- Sits between a steel cup's rim and a clear plastic pane, keeps water out and spreads the clamping force.
- Rim: flat from 66 to 70.6 mm across.
- Pane: 70.5 mm across, 2 mm thick, pressed down by a hand-tightened ring.
- A gauge bezel, 64 mm across, ends 1 mm below the rim.
- Must bear rain, traces of mineral oil and −20 to +60 °C.
- 600 a year; it is replaced when the pane is changed.

Traces of oil rule out natural rubber, so this is nitrile. A flat ring cut from 1 mm sheet on a steel-rule die does the job; an O-ring would need a groove in a rim that is only 2.3 mm wide.

The outside is 70.5 mm, the same as the pane, so the ring covers the rim's flat almost to its edge. The bore is 64.5 mm, a little smaller than the cup's mouth, which makes the web 3 mm wide. A narrower web would be floppy to cut and to lay in place.

Hand tightening squeezes it by about 0.2 mm, a fifth of its thickness. That takes up small errors in rim and pane and keeps the plastic off the steel.

The model, in CadQuery:

```python
"""Cushion. Drawn free; the pane squeezes it by a fifth onto the cup's rim."""

import cadquery as cq

PANE_D = 70.5
CUSHION_BORE = 64.5
CUSHION_T = 1

result = (
    cq.Workplane("XY")
    .circle(PANE_D / 2)
    .circle(CUSHION_BORE / 2)
    .extrude(CUSHION_T)
)
```
